- Keeps wires down behind the circuit board of a robot joint, and gives them a place to be tied.
- Datum: the board's axis. Three M3 pillars stand on a 57 mm circle at 60°, 180° and 300°, their ends 12 mm above the board.
- One bundle arches 8 mm over the board and enters a hollow shaft on the axis. Another may leave straight back, 20.5 mm from the axis near 0°.
- In one joint, two 2 mm camera leads also pass along the axis.
- The drive goes in through a 66 mm bore with this part fitted.
- It must not short the board or chafe the wires.
- In four of the six joints the joint's cap stands on this part with three 9 mm posts, one over each pillar, and its M3 screws go through into the pillars.
- Loads are the pull of the wires and, over the pillars, the grip of the screws and any push on the cap. 720 a year.

A full disc would block the wires that leave straight back. Three arms, one to each pillar, leave the space between them open, including the one near 0°.

The arms are 7 mm wide and end 32 mm from the axis, so the plate passes the 66 mm bore with 1 mm to spare all round. They join in a 26 mm hub. An 8 mm hole in its middle passes the camera leads, and three 6 x 2.5 mm slots round it, set between the arms, take cable ties.

Acetal insulates and is smooth against the wires. At 1.5 mm it is stiff enough for arms this short, and a cap's posts press straight onto the pillars, so they don't bend the arms. It is laser-cut flat, so 720 a year need no tool, and 3.4 mm holes take the M3 screws.

The model, in build123d:

```python
"""Cable plate."""

import math
from build123d import *

def sin(degrees):
    return math.sin(math.radians(degrees))


def cos(degrees):
    return math.cos(math.radians(degrees))


def around(pcd, count, start=0):
    return [(pcd / 2 * cos(start + k * 360 / count), pcd / 2 * sin(start + k * 360 / count)) for k in range(count)]


CLEAR = {3: 3.4, 4: 4.5, 5: 5.5, 6: 6.6, 8: 9}
STANDOFFS = around(57, 3, 60)
CABLE_PLATE_T = 1.5
DOWN = (Align.CENTER, Align.CENTER, Align.MAX)


def on_top(z, points):
    return [Pos(x, y, z) for x, y in points]


def drill(places, d, depth):
    with Locations(*places):
        Cylinder(d / 2, depth, align=DOWN, mode=Mode.SUBTRACT)


with BuildPart() as plate:
    with BuildSketch():
        Circle(13)
        for x, y in STANDOFFS:
            SlotCenterPoint((x / 2, y / 2), (x, y), 7)
        with PolarLocations(8, 3):
            SlotOverall(6, 2.5, rotation=90, mode=Mode.SUBTRACT)  # for the ties
    extrude(amount=CABLE_PLATE_T)
    Hole(4)  # for the camera's leads
    drill(on_top(CABLE_PLATE_T, STANDOFFS), CLEAR[3], CABLE_PLATE_T)

result = plate.part
```
